An equipment cabinet hangs from an L-shaped cross member under a port vehicle's frame. The member's upright web is only 7.9 mm thick and needs stiffening near each end, on the side away from the cabinet.

Measured from the web's face and the top of the member's lower lip:
- the lip reaches 67 mm out, and the inside bend between web and lip has a 16 mm radius;
- the underside of the frame's box lies 362 mm up and reaches 128 mm out;
- the cabinet's fixings are 77 mm up, on the web's other side.

In a hard bump the cabinet can push 6 kN lengthwise, square to the web, at the height of its fixings. The stiffener has to carry that up into the frame's box. Outdoors, salt air. 240 a year.

The push acts 285 mm below the frame's box, so the moment at the top is 6 kN × 285 mm = 1.7 kN m. A 300 mm strip of the bare web would see about 540 MPa there. An upright rib turns that into bending across its depth.

I use 9.5 mm S355 plate, laser-cut and welded to web, lip and box. At the top, where the moment is greatest, it is 122 mm deep, just inside the box's edge. That gives 72 MPa in the rib alone.

Lower down there is less to carry, so the free edge slopes back to the lip's own 67 mm and runs straight for the last 60 mm. The inner bottom corner is cut off by 20 mm to clear the 16 mm bend.

CAD program (CadQuery, mm):

```python
"""Outer rib. x runs out from the web's face on the cabinet's side, and z up from the ground; the lip's top is at z = 1722.94."""

import cadquery as cq

T8 = 7.94
T10 = 9.53
OUT_LOW = 2085
OUTER_LOW = 1715

low = OUTER_LOW + T8
result = (
    cq.Workplane("XZ")
    .polyline([(T8, low + 20), (T8 + 20, low), (75, low), (75, low + 60), (130, OUT_LOW), (T8, OUT_LOW)])
    .close()
    .extrude(T10 / 2, both=True)
)
```
